A link is wanted that makes the outer joint of a prosthetic thumb follow the inner one. It lies beside the thumb's tube, on one flank. Sideways distances are from the thumb's mid-plane.
- It hooks outward into two parallel bores of 1.75 mm, 39.1 mm apart.
- The inner bore goes through an ear from 7.05 to 8.9 mm; the outer bore through a cheek from 7.05 to 8.2 mm.
- At the outer end a nylon wing at 4.6 mm stops the link from slipping inward. At the inner end nothing does.
- Between the ends its centreline may run 5.55 mm from the mid-plane, with free room toward the palm.
- Load: 57 N along its line, either way, when 20 N meets the thumb's nail. A harder knock should flex it and leave no bend.
- Sweat and skin grease reach it. 200 a year.

One bent wire does the work of a bar and two pins. At 1.7 mm it turns freely in the 1.75 mm bores.

The hooks must turn outward within a few millimetres, so their centreline radius is 1.7 mm, an inside radius of only half the wire. Hard spring wire would crack there. The rod is therefore bent from annealed stainless 420 and hardened afterwards, which also resists sweat.

The worst stress lies inside the longer hook: 57 N x 2.4 mm / 0.48 mm³ x 1.6 for the tight curve is about 460 MPa, well under the hardened steel's yield of about 1,380.

Between the hooks the wire is bowed 1.5 mm toward the palm, so that it gives under a knock. Each hook ends 0.1 mm beyond its bore. The one at the inner end is 0.7 mm longer, to fill the wider ear, since nothing backs the rod there.

CAD program (build123d, mm):

```python
"""Front thumb rod. The origin is midway between the bores, on a line 5.55 mm from the thumb's mid-plane: x points outward, -y to the palm, +z to the inner end."""

import math
from build123d import *

SHORT = 38.5
PIVOT_Y = 7.5
ROD_BASE, ROD_TIP, THUMB_ROD_BASE = (4.7, 5.8), (-3.7, 5.6), (-0.8, 5)  # y, z of the bores
ROD_D = 1.7
ROD_X = 5.55
ROD_HOOK_R = 1.7
ROD_BOW = 1.5
ROD_RUN = 4.5
ROD_BOW_R = 6
EAR_W = 16.4
THUMB_EAR_W = 17.8
HOOK_PROUD = 0.1
THUMB_OPEN = 40
THUMB_CURL = 9


def rounded(corners, closed=True):
    """Lines and arcs through corners (point, radius)."""
    spans = []
    for k, (p, r) in enumerate(corners):
        if not r:
            spans.append((p, None, p))
            continue
        a, b = (corners[k - 1][0] - p).normalized(), (corners[(k + 1) % len(corners)][0] - p).normalized()
        half = math.radians(a.get_angle(b)) / 2
        spans.append((p + a * (r / math.tan(half)), p + (a + b).normalized() * (r / math.sin(half) - r), p + b * (r / math.tan(half))))
    edges = []
    for k, (start, middle, end) in enumerate(spans):
        if middle is not None:
            edges.append(Edge.make_three_point_arc(start, middle, end))
        following = spans[(k + 1) % len(spans)][0]
        if (closed or k + 1 < len(spans)) and (following - end).length > 1e-5:
            edges.append(Edge.make_line(end, following))
    return Wire(edges)


def turn(point, angle):
    """A point (y, z) of a digit, bent toward the palm."""
    c, s = math.cos(math.radians(angle)), math.sin(math.radians(angle))
    return point[0] * c - point[1] * s, point[0] * s + point[1] * c


def rod_ends(length, base=ROD_BASE, curl=0):
    """The rod's two bores as (y, z) of the first segment."""
    tip = turn(ROD_TIP, curl)
    return base, (PIVOT_Y + tip[0], length + tip[1])


THUMB_ROD = rod_ends(SHORT, turn(THUMB_ROD_BASE, -THUMB_OPEN), THUMB_CURL)
THUMB_HOOK = (THUMB_EAR_W - EAR_W) / 2  # nothing backs the thumb's rods at their base, so those hooks are longer
LONG_HOOKS = {"rear": (THUMB_HOOK, 0), "front": (0, THUMB_HOOK)}


def rod_corners(ends, longer=(0, 0)):
    half, hook = math.dist(*ends) / 2, EAR_W / 2 + HOOK_PROUD - ROD_X
    side = lambda s, more: [(Vector(hook + more, 0, s * half), 0), (Vector(0, 0, s * half), ROD_HOOK_R), (Vector(0, -ROD_BOW, s * (half - ROD_RUN)), ROD_BOW_R)]
    return side(-1, longer[0]) + side(1, longer[1])[::-1]


ends = THUMB_ROD
longer = LONG_HOOKS["front"]

path = rounded(rod_corners(ends, longer), closed=False)
with BuildPart() as rod:
    with BuildSketch(Plane(path @ 0, z_dir=path % 0)):
        Circle(ROD_D / 2)
    sweep(path=path)

result = rod.part
```
